In a hand-operated paper punch the lever swings 45° on this pin, up to 200 times a day in a dry room. The pin passes through two iron ears and, between them, the lever's 27 mm wide hub; all the bores are 8.00 mm and the ears measure 44 mm over their outer faces. It must slide in by hand, then be held in the hub by an M4 set screw with a flat point at mid-length, so that it turns in the ears, and it must slide out again later; the worst load is 2 kN across the hub, and 1,000 are needed a year.

Bought ground bar saves grinding a diameter: 5/16 in 42CrMo4, which measures 7.938 mm and slides into the 8 mm bores with 0.06 mm of play. It is supplied tempered, so it only needs facing, grooving and blackening.

At 2 kN in double shear the stress is 2000 / (2 × 49.5) = 20 MPa, but bending counts for far more. With the load spread over the hub and carried at the middle of each ear, the moment at mid-length is 1000 × (17.75 − 6.75) = 11,000 N·mm. The groove leaves a diameter of 6.94 mm there, so the stress is 11,000 / 32.8 = 335 MPa. Tempered 42CrMo4 yields at 650 MPa or more, a factor of 1.9, so strength doesn't decide the size.

The 45 mm length shows 0.5 mm beyond each ear. Both ends have a 15° lead, 1.6 mm long, to find the second ear by hand.

A groove 0.5 mm deep runs round the middle, with a floor 3 mm long for the screw's point. Any burr the screw raises stays below the running surface, so the pin still comes out. Being a full ring, the groove accepts the screw at any turn of the pin.

The model, in FreeCAD:

```python
"""Pivot pin."""

import math

import FreeCAD as App
import Part
from FreeCAD import Vector

GROOVE_DEPTH, GROOVE_L, GROOVE_R = 0.5, 3, 1  # the groove that takes a set screw's point
PIVOT_D = 7.938
PIVOT_L = 45
PIN_LEAD, PIN_LEAD_ANGLE = 0.2, 15  # in diameters and degrees


def groove(d):
    """The ring that is turned out of a rod of diameter d for a set screw."""
    x = d / 2 - GROOVE_DEPTH + GROOVE_R
    z = GROOVE_L / 2
    inner_bottom = Vector(x - GROOVE_R, 0, -z)
    outer_bottom = Vector(x + GROOVE_R, 0, -z)
    outer_top = Vector(x + GROOVE_R, 0, z)
    inner_top = Vector(x - GROOVE_R, 0, z)
    profile = Part.Wire([
        Part.Arc(inner_bottom, Vector(x, 0, -z - GROOVE_R), outer_bottom).toShape(),
        Part.LineSegment(outer_bottom, outer_top).toShape(),
        Part.Arc(outer_top, Vector(x, 0, z + GROOVE_R), inner_top).toShape(),
        Part.LineSegment(inner_top, inner_bottom).toShape(),
    ])
    return Part.Face(profile).revolve(Vector(0, 0, 0), Vector(0, 0, 1), 360)


def make_pin(d, length):
    """A pin with a lead at each end."""
    lead = PIN_LEAD * d
    end_r = d / 2 - lead * math.tan(math.radians(PIN_LEAD_ANGLE))
    profile = Part.makePolygon([
        Vector(0, 0, -length / 2),
        Vector(end_r, 0, -length / 2),
        Vector(d / 2, 0, -length / 2 + lead),
        Vector(d / 2, 0, length / 2 - lead),
        Vector(end_r, 0, length / 2),
        Vector(0, 0, length / 2),
        Vector(0, 0, -length / 2),
    ])
    return Part.Face(profile).revolve(Vector(0, 0, 0), Vector(0, 0, 1), 360)


result = make_pin(PIVOT_D, PIVOT_L).cut(groove(PIVOT_D))
Part.show(result)
```
